An upright pump motor needs a watertight housing on the lid of a pool robot's sealed box, under 0.3 bar of outside pressure. Heights are from the lid. The lid has a 3 mm gasket cord on a 33.5 mm radius and four 3.5 mm screws on an 86 mm circle. The motor is 42 mm across and 44 mm long, with its face at 44.5 mm, a 22 mm spigot 3 mm long, four M3 holes on a 35 mm circle and an 8 mm shaft. Its screws go in through the roof from the wet side, and are sealing screws with an O-ring under each head. Two 8 x 22 x 7 lip seals go above it. A 26 mm slinger turns at 62 to 63.5 mm, and the impeller's blades begin at 70.6 mm. Around them hangs a duct of about 58.5 mm bore, open at its foot at 61.5 mm, which this housing must centre on the shaft. Hollow shoulders stand 43 mm from the axis on two sides. We build 20,000 a year.

PBT-GF30 keeps its size in water, which the seals and the duct's centring both rely on. Injection moulding gives the can, flange and vanes together.

The can is 68 mm outside with a 3.3 mm wall, which puts the wall over the gasket. At 0.3 bar its 3.5 mm roof sees 0.75 x 0.03 x 30.7² / 3.5² = 1.7 MPa, and the water presses the housing on to its gasket.

One bore, 17 mm long, takes the motor's spigot and both seals, so shaft and seals share an axis. A mould needs draft there, so the bore is moulded undersize and finished to 22 mm.

Four vanes rise to 69.5 mm, 1.1 mm below the blades. They enter the duct by 8 mm with 0.1 mm of play and a tapered lead-in, and water passes between them. They are cut back inside to clear the slinger. Four lugs, 11 mm high and webbed to the can, take the lid's screws, and 24 short ribs stand round its foot.

CAD program (build123d, mm):

```python
"""Pump housing. The ribbed turret on the lid; its origin is on the lid."""

import math
from build123d import *

DRAFT, LEAD_IN = 0.6, 0.5
TAPPING = {2.9: (2.3, 3.3, 6.2, 5.5, 2.4), 3.5: (2.8, 3.9, 7.6, 6.6, 2.9), 4.2: (3.3, 4.6, 9, 8, 3.5)}
DUCT_D = 58
GRILLE_LIP_Z = 221.8
BOX_TOP = 130
LID_THICK = 3.5
LID_TOP = BOX_TOP + LID_THICK
MOTOR_PCD = 35
SPIGOT_LONG = 3
SEAT_D, SEAL_WIDE = 22, 7  # one bore takes a motor's spigot and two 8 x 22 x 7 lip seals, with grease between them
SEAT_LONG = SPIGOT_LONG + 2 * SEAL_WIDE
PUMP_FACE = 178
PUMP_ROOF = 3.5
PUMP_SEAL_R = 33.5
LUG_PCD = 86
LUG_HIGH = 11
TURRET_D, TURRET_WALL, TURRET_ROUND, TURRET_RIBS = 68, 3.3, 6, 28
VANES, VANE_TOP, VANE_PLAY = 4, 203, 0.1  # they centre the deck's duct on the pump


def lean(depth, draft=DRAFT):
    """How far a drafted wall moves over that depth."""
    return abs(depth) * math.tan(math.radians(draft))


def polar(radius, angle, centre=(0, 0)):
    return centre[0] + radius * math.cos(math.radians(angle)), centre[1] + radius * math.sin(math.radians(angle))


def rod(d, z0, z1, at=(0, 0), draft=DRAFT):
    """A round post or hole, d across at z0 and narrower toward z1."""
    plane = Plane((*at, z0), x_dir=(1, 0, 0), z_dir=(0, 0, math.copysign(1, z1 - z0)))
    if draft:
        return Solid.make_cone(d / 2, d / 2 - lean(z1 - z0, draft), abs(z1 - z0), plane)
    return Solid.make_cylinder(d / 2, abs(z1 - z0), plane)


def drawn(sketch, z0, z1, draft=DRAFT):
    """The sketch at z0, drawn out to z1 and narrowing on the way."""
    solid = Solid.extrude(sketch.face().moved(Pos(0, 0, z0)), Vector(0, 0, z1 - z0))
    walls = [face for face in solid.faces() if abs(face.normal_at().Z) < 0.5]
    return solid.draft(walls, Plane((0, 0, z0), z_dir=(0, 0, z1 - z0)), draft) if draft else solid


def slab(x0, x1, y0, y1, z0, z1, r=0, draft=DRAFT):
    """A block with that plan at z0, narrowing toward z1."""
    with BuildSketch() as plan:
        with Locations(((x0 + x1) / 2, (y0 + y1) / 2)):
            Rectangle(abs(x1 - x0), abs(y1 - y0))
        if r:
            fillet(plan.vertices(), r)
    return drawn(plan.sketch, z0, z1, draft)


def outline(points):
    return Face(Wire.make_polygon(points))


def across(points, y0, y1):
    """A side profile of (x, z) points, run straight from y0 to y1."""
    return Solid.extrude(outline([(x, y0, z) for x, z in points]), Vector(0, y1 - y0, 0))


def turned(points):
    """A profile of (radius, z) points, revolved."""
    return Solid.revolve(outline([(r, 0, z) for r, z in points]), 360, Axis.Z)


def around(shape, count, start=0):
    return [shape.moved(Rot(0, 0, start + 360 * k / count)) for k in range(count)]


def duct_radius(z):
    return DUCT_D / 2 + lean(GRILLE_LIP_Z - z)


def motor_holes(centre=(0, 0)):
    return [polar(MOTOR_PCD / 2, 45 + 90 * k, centre) for k in range(4)]


def seal_bore(face, at, stock=0):
    """Centres the motor whose face lies there, and takes its two lip seals; it is moulded with stock and draft, and bored to 22 H8."""
    r, mouth = SEAT_D / 2 - stock, face + SEAT_LONG
    return turned([(0, face - 0.01), (r - (lean(SEAT_LONG) if stock else 0), face - 0.01), (r, mouth - LEAD_IN - stock), (SEAT_D / 2 + LEAD_IN, mouth),
                   (0, mouth)]).moved(Pos(*at))


LUG_SCREWS = [polar(LUG_PCD / 2, 45 + 90 * k) for k in range(4)]


def turret(inset=0):
    """The pump's round-shouldered can, or with an inset the motor's well in it."""
    with BuildPart() as can:
        add(rod(TURRET_D - 2 * inset, 0, PUMP_FACE - LID_TOP + PUMP_ROOF * (1 - inset / TURRET_WALL)))
        fillet(can.edges().sort_by(Axis.Z)[-1], TURRET_ROUND - inset)
    return can.part


stock = 0

face, top, r = PUMP_FACE - LID_TOP, VANE_TOP - LID_TOP, TURRET_D / 2
edge = [(duct_radius(LID_TOP + z) - VANE_PLAY, z) for z in (face + 1, top - 2)]
vane = across([(13, face + 1), *edge, (DUCT_D / 2 - 1.5, top), (20, top), (15.5, face + SEAT_LONG - 1), (13, face + SEAT_LONG - 1)], -5, 5)
with BuildPart() as housing:
    add([rod(2 * PUMP_SEAL_R + 9, 0, 4), turret(), rod(SEAT_D + 6.4, face, face + SEAT_LONG)])
    add(around(vane & slab(0, 40, -1.5, 1.5, face, top), VANES))
    rib = slab(r - 2, r + 8, -1.3, 1.3, 0, 30) & across([(r - 2, 1), (r + 3.9, 1), (r + 3.6, 17), (r - 1, 22), (r - 2, 22)], -5, 5)
    add([one for k, one in enumerate(around(rib, TURRET_RIBS, 45)) if k % (TURRET_RIBS // 4)]
        + around(slab(r - 2, LUG_PCD / 2, -1.6, 1.6, 0, LUG_HIGH - 1), 4, 45) + [rod(10, 0, LUG_HIGH, at) for at in LUG_SCREWS])
    add([turret(TURRET_WALL), seal_bore(face, (0, 0), stock)], mode=Mode.SUBTRACT)
    add([rod(3.3, face - 1, face + PUMP_ROOF + 1, at, 0) for at in motor_holes()]
        + [rod(TAPPING[3.5][1] + 2 * lean(LUG_HIGH), LUG_HIGH, 0, at) for at in LUG_SCREWS], mode=Mode.SUBTRACT)

result = housing.part
```
